The floor of an aircraft's welded aluminium frame has two parallel longerons of 25 mm square tube, with inner faces 535 mm apart. In one bay a diagonal must stop them from sliding past each other. It runs from one inner face to the other, at mid-height of both, and its ends lie 300 mm apart lengthwise.

In a hard sideways landing the gearboxes and rotors beyond the bay, about 60 kg at 2 g, push across it with 1.2 kN, from either side. The aircraft lives outdoors and every gram counts. Production is 24 a year.

The geometry gives a run of 613 mm at 29.3 degrees to square, so 1.2 kN across the bay becomes 1.4 kN along the brace, in pull or push.

Push decides. A round tube of 20 x 1.2 mm buckles at π²EI/L² = 5.7 kN even with hinged ends, four times the load. The plain stress is only 19 MPa, which leaves room for the strength that 6061 loses beside a weld. The longerons are aluminium too, so it welds straight to them.

At 20 mm it also leaves 2.5 mm of flat longeron above and below for the bead. Both ends are sawn at the same 29.3 degrees, parallel to each other, so they lie flat on the two faces. Two saw cuts make the whole part.

The model, in FreeCAD:

```python
"""Short floor brace."""

import math

import FreeCAD as App
import Part
from FreeCAD import Vector

LOWER_X, LOWER_SIZE = 280, 25
BRACE_D, BRACE_WALL = 20, 1.2
FLOOR_RUN = 2 * LOWER_X - LOWER_SIZE
ACROSS = Vector(1, 0, 0)

# from end to end, and the normal of the two faces that it is welded to
run, normal = Vector(FLOOR_RUN, 300, 0), ACROSS

# Length and the two mitres.
length = run.Length
first = second = -run.getAngle(normal)

low, height = Vector(0, 0, -BRACE_D), length + 2 * BRACE_D
outside = Part.makeCylinder(BRACE_D / 2, height, low)
bore = Part.makeCylinder(BRACE_D / 2 - BRACE_WALL, height, low)
tube = outside.cut(bore)

# side view of the brace between its mitres, wider than the tube
profile = Part.makePolygon([
    Vector(-BRACE_D, -BRACE_D, -BRACE_D * math.tan(first)),
    Vector(BRACE_D, -BRACE_D, BRACE_D * math.tan(first)),
    Vector(BRACE_D, -BRACE_D, length + BRACE_D * math.tan(second)),
    Vector(-BRACE_D, -BRACE_D, length - BRACE_D * math.tan(second)),
    Vector(-BRACE_D, -BRACE_D, -BRACE_D * math.tan(first)),
])
between = Part.Face(profile).extrude(Vector(0, 2 * BRACE_D, 0))

result = tube.common(between)
Part.show(result)
```
